- Closes the top of a bottle's clear flip cover, hides the seal's mounting, and is where the thumb pushes the cover shut. It must bear 50 N.
- Heights are from the cover's roof, which is 46.4 mm across.
- A ring on the roof is 42 mm across and 5.2 high. Four barbs on it, each 8 mm wide, stand out 0.55 mm; their undersides slope from height 3.3 to 3.6.
- A prop 3.6 mm across, centred 4 mm off the axis, ends at height 5.3. A moulding gate at the middle of its tip may leave a stub up to 0.6 mm high.
- It goes on by a push, in any rotation, and stays on.
- Washed at 70 °C; 100,000 a year.

The cap is a plain round shell in PP, which is flexible enough to strip off its core over an inside bead and to snap over the barbs. It is injection-moulded and parted at its rim.

It is 47 mm across and 7.5 high, with a 4.5 mm corner radius on top. The side wall is about 1.85 mm and the top 2.2. The bead is 42.2 mm across and stands 0.55 proud of the bore. It catches under the barbs by 0.45 mm. Because it runs all the way round, the cap can sit at any turn.

The ceiling rests on the prop at 5.3 mm, so the thumb's force goes straight into the roof. The gate's stub would hold the cap up, so a ring groove 2 mm wide and 0.6 deep runs over it at a radius of 4 mm. The prop is wider than the groove and bears on both sides of it.

The model, in CadQuery:

```python
"""Top cap."""

import cadquery as cq

GATE_ROOM = 0.6  # for the vestige of a gate that faces another piece
CAP_R, CAP_H, CAP_CORNER = 23.5, 7.5, 4.5
RING_R = 21
BEAD = 0.55
BEAD_Z = 3.3
CAP_T = 2.2
PROP_Y = 4
GATE_GROOVE = 2  # in the top cap, over the gate in the post's tip; a ring, so that the cap fits at any turn


def outline(*corners):
    """A face through the corners (u, v) or (u, v, radius)."""
    points = [c[:2] for c in corners]
    face = cq.Sketch().polygon(points + points[:1])
    for u, v, *radius in corners:
        if radius:
            face = face.reset().vertices(cq.selectors.NearestToPointSelector((u, v, 0))).fillet(radius[0])
    return face.reset()


def turned(*corners):
    """The solid that the corners (r, z) or (r, z, radius) sweep round the z axis."""
    return cq.Workplane("XZ").placeSketch(outline(*corners)).revolve(360, (0, 0, 0), (0, 1, 0))


bore_r, bead_r, ceiling = RING_R + BEAD + 0.1, RING_R + 0.1, CAP_H - CAP_T
inner, outer = PROP_Y - GATE_GROOVE / 2, PROP_Y + GATE_GROOVE / 2
cap = turned((0, CAP_H), (CAP_R - 0.15, CAP_H, CAP_CORNER), (CAP_R, 0, 0.5), (bore_r, 0), (bead_r, BEAD_Z - 1), (bead_r, BEAD_Z),
             (bore_r, BEAD_Z + 0.3), (bore_r - 0.05, ceiling, 0.6), (0, ceiling))
# Groove that clears the vestige of the cover's gate; the prop bears on both sides of it
cap = cap.cut(turned((inner, ceiling), (outer, ceiling), (outer - 0.1, ceiling + GATE_ROOM, 0.3), (inner + 0.1, ceiling + GATE_ROOM, 0.3)))

result = cap
```
